- Upper half of a clamp that holds a corrugated hose on a robot's forearm, so that the hose can't creep as the joints move.
- Datum: the hose's axis; x along it, z away from the arm.
- Hose: 20 mm outside, with ribs all round.
- Lower half: 22 long in x, half round, 46 across, its flat top at z 0. Its bore is 21, with a rib 1.5 wide at each end that narrows it to 19.6. It has pilot holes of 2.8, 12 deep, at y ±16, for 3.5 mm tapping screws.
- Technicians change the hose by taking off this half only.
- No sharp edges, as loose vacuum tubes pass close by.
- 60 a year.

At 60 a year a part this small isn't worth a mould, so it is printed in PA12, which is tough enough to be screwed down again and again.

It is half a ring, 46 mm across and 22 wide, with R 3 on its outer rims for the tubes. The bore is 21, a loose fit on the hose, but a rib 1.5 mm wide at each end narrows it to 19.6. These ribs drop between the hose's corrugations and stop it from sliding.

The underside is drawn at z 1, which leaves the screws a 1 mm gap to close. The bore is then 21 − 1 = 20 high, just the hose's size, and the ribs reach 0.7 mm between its corrugations above and below. Each screw passes a 4 mm hole and sits in a 7.2 recess, with 5 mm of nylon under its head. A 16 mm screw then reaches 11 mm into the lower half, within its 12 mm hole.

Left plain, the outer lip of each recess would run out to about 32° and the underside's outer edges would be square, and both could chafe the tubes. So all of these have R 0.5. The edges round the bore stay square, as the hose covers them.

The part in FreeCAD (millimetres):

```python
"""Hose clamp cap. z = 0 is the foot of the lower half, RING_HEIGHT below the hose's axis."""

import FreeCAD as App
import Part
from FreeCAD import Vector

RING_HEIGHT = 52
RING_D = 46
RING_WIDTH = 22
CLAMP_BORE, CLAMP_RIB, CLAMP_GAP, CLAMP_SEAT, CLAMP_POINTS = 21, 19.6, 1, 6, [(0, -16), (0, 16)]  # bore between the ribs and at them, gap to the lower half, height of the screws' seats over the hose's axis, the screws' places
CLAMP_ROUND = 0.5  # on the recesses' lips and the underside's outer edges, which the vacuum tubes can touch


def hose_cylinder(d, length):
    """A cylinder along the hose's axis, centred on the ring."""
    cylinder = Part.makeCylinder(d / 2, length, Vector(0, 0, -length / 2))
    cylinder.rotate(Vector(0, 0, 0), Vector(0, 1, 0), 90)
    cylinder.translate(Vector(0, 0, RING_HEIGHT))
    return cylinder


ring = hose_cylinder(RING_D, RING_WIDTH)
ring = ring.makeFillet(3, [e for e in ring.Edges if isinstance(e.Curve, Part.Circle)])
ring = ring.cut(hose_cylinder(CLAMP_RIB, RING_WIDTH + 2))
ring = ring.cut(hose_cylinder(CLAMP_BORE, RING_WIDTH - 3))

bottom = RING_HEIGHT + CLAMP_GAP
upper = Part.makeBox(RING_WIDTH + 2, RING_D + 2, RING_D, Vector(-RING_WIDTH / 2 - 1, -RING_D / 2 - 1, bottom))
cap = ring.common(upper).Solids[0]

underside = [e for e in cap.Edges if e.CenterOfMass.z < bottom + 0.1]
cap = cap.makeFillet(CLAMP_ROUND, [e for e in underside if abs(e.CenterOfMass.y) > CLAMP_BORE / 2])  # all but those along the bore

top = RING_HEIGHT + RING_D / 2
for x, y in CLAMP_POINTS:
    seat = RING_HEIGHT + CLAMP_SEAT
    cap = cap.cut(Part.makeCylinder(7.2 / 2, top - seat, Vector(x, y, seat)))
    cap = cap.cut(Part.makeCylinder(4 / 2, RING_D / 2 + 0.5, Vector(x, y, RING_HEIGHT - 0.5)))
cap = cap.makeFillet(CLAMP_ROUND, [e for e in cap.Edges if e.BoundBox.ZMin > RING_HEIGHT + CLAMP_SEAT + 1])  # the recesses' lips

result = cap
Part.show(result)
```
